- Top sheet of a tracked sprayer: it lies over the tracks and seats tank, spray module and rails.
- Datum: top face, middle line; x forward.
- Under it: cross tubes 40 wide at x = -620, -345, 160, 354, 604; edge tubes 40 wide at y = ±415, from x = -640 to 655.
- Tank: M8 at x = -146, 104, 354, 604, y = ±359; the front four screw into cross tubes.
- Spray module: M8 at x = -586, -382, y = ±338.
- Rails: M8 pairs, 52 apart, about x = -316 and 612, y = ±415, right through the edge tubes.
- Bumper: six M10 from the front, y = ±140, ±240, ±300, 20 below the top, into blocks that end at x = 660.
- A 100 mm square sump hangs through at (500, 80). Three cable grommets for 20 mm holes sit at x = -244, y = 20, 55, 90.
- Load: 300 kg of tank at 3 g. Mud; 300 a year.

The tubes carry the weight, so the deck can be a 3 mm S235 sheet that is welded to them and ties them together. It measures 1,311 × 880 mm. All four edges fold down 38 mm, which stiffens the rim and hides the tubes. The front skirt's inner face lands on the bumper's blocks at x = 660.

Tank and spray module cover most of the sheet, so four large windows between the cross tubes take out about 8.5 kg. The front one also lets the sump through.

Bolts that meet a nut welded under the sheet get 9 mm holes. Those that pass on into the tubes get 11 mm, because two welded groups never line up exactly. The skirt's bumper holes are 13 mm for the same reason.

Skirt and edge tube stand 2 mm apart, and two 8 mm holes on each side open into that gap. The corners are relieved for the folds.

CAD program (CadQuery, mm):

```python
"""Deck."""

import cadquery as cq

POST_X = (-345, 354)
BEARER_X = (-620, POST_X[0], 160, POST_X[1], 604)
DECK_X, DECK_Y, DECK_Z, DECK_T, DECK_EDGE = (-648, 663), 440, 392, 3, 38
EDGE_TUBE_Y = 415
DECK_WINDOWS = {-520: (140, 440), -10: (260, 560), 257: (130, 560), 479: (200, 420)}  # between the bearers
GROMMETS, GROMMET_HOLE = ((-244, 20), (-244, 55), (-244, 90)), 20
BASE_Y = 320
LUG_X = (-586, -382)
LUG_L = 32
TANK_BOLT_Y = 359
TANK_BOLT_X = range(-146, 605, 250)
RAIL_X = (-316, 612)
FOOT_HOLES = 52
BUMPER_Y = 270
STRUT_Y = 170
BUMPER_BOLT = 10
BOLT_BESIDE = 30
BUMPER_BOLT_Y = [s * y for s in (-1, 1) for y in (STRUT_Y - BOLT_BESIDE, BUMPER_Y - BOLT_BESIDE, BUMPER_Y + BOLT_BESIDE)]
WIDE_HOLE = 11  # for M8 bolts that join one welded group to another
CLEAR = {3: 3.4, 4: 4.5, 5: 5.5, 6: 6.6, 8: 9, 10: 11}


def folded(plane, a, b, edge, t):
    """The section of a sheet from a to b with both sides folded down; the inside radius is t."""
    return (
        plane.moveTo(a, -edge)
        .lineTo(a, -2 * t)
        .tangentArcPoint((a + 2 * t, 0), relative=False)
        .lineTo(b - 2 * t, 0)
        .tangentArcPoint((b, -2 * t), relative=False)
        .lineTo(b, -edge)
        .lineTo(b - t, -edge)
        .lineTo(b - t, -2 * t)
        .tangentArcPoint((b - 2 * t, -t), relative=False)
        .lineTo(a + 2 * t, -t)
        .tangentArcPoint((a + t, -2 * t), relative=False)
        .lineTo(a + t, -edge)
        .close()
    )


FOOT_BOLTS = [(x + s * FOOT_HOLES / 2, side * EDGE_TUBE_Y) for side in (-1, 1) for x in RAIL_X for s in (-1, 1)]
TANK_BOLTS = [(x, side * TANK_BOLT_Y) for x in TANK_BOLT_X for side in (-1, 1)]
LUG_BOLTS = [(x, side * (BASE_Y + LUG_L / 2 + 2)) for side in (-1, 1) for x in LUG_X]
BEARER_BOLTS = [p for p in TANK_BOLTS if p[0] in BEARER_X]
DECK_NUTS = LUG_BOLTS + [p for p in TANK_BOLTS if p not in BEARER_BOLTS]
BUMPER_BOLT_Z = DECK_Z - 20


def pan(x, y, edge, t):
    """A sheet whose top lies on z = 0, its sides and ends folded down, the corners relieved."""
    notch = 2 * t + 1
    start, stop = x[0] + notch, x[1] - notch
    sides = folded(cq.Workplane("YZ", origin=(start, 0, 0)), -y, y, edge, t).extrude(stop - start)
    ends = folded(cq.Workplane("XZ"), x[0], x[1], edge, t).extrude(y - notch, both=True)
    return sides.union(ends)


deck = pan(DECK_X, DECK_Y, DECK_EDGE, DECK_T)

for points, d in (
    (DECK_NUTS, CLEAR[8]),
    (FOOT_BOLTS + BEARER_BOLTS, WIDE_HOLE),
    (GROMMETS, GROMMET_HOLE),
):
    deck = deck.cut(cq.Workplane("XY").pushPoints(points).circle(d / 2).extrude(-DECK_T))

for x, size in DECK_WINDOWS.items():  # lightening holes under base and tank; the sump hangs through the front one
    deck = deck.cut(cq.Workplane("XY").center(x, 0).rect(*size).extrude(-DECK_T).edges("|Z").fillet(30))

# they drain the gap between skirt and edge tube
deck = deck.cut(cq.Workplane("XZ").pushPoints([(-141, -17), (512, -17)]).circle(8 / 2).extrude(DECK_Y, both=True))

deck = deck.cut(
    cq.Workplane("YZ", origin=(DECK_X[1], 0, 0))
    .pushPoints([(y, BUMPER_BOLT_Z - DECK_Z) for y in BUMPER_BOLT_Y])
    .circle((CLEAR[BUMPER_BOLT] + 2) / 2)
    .extrude(-DECK_T)
)

result = deck
```
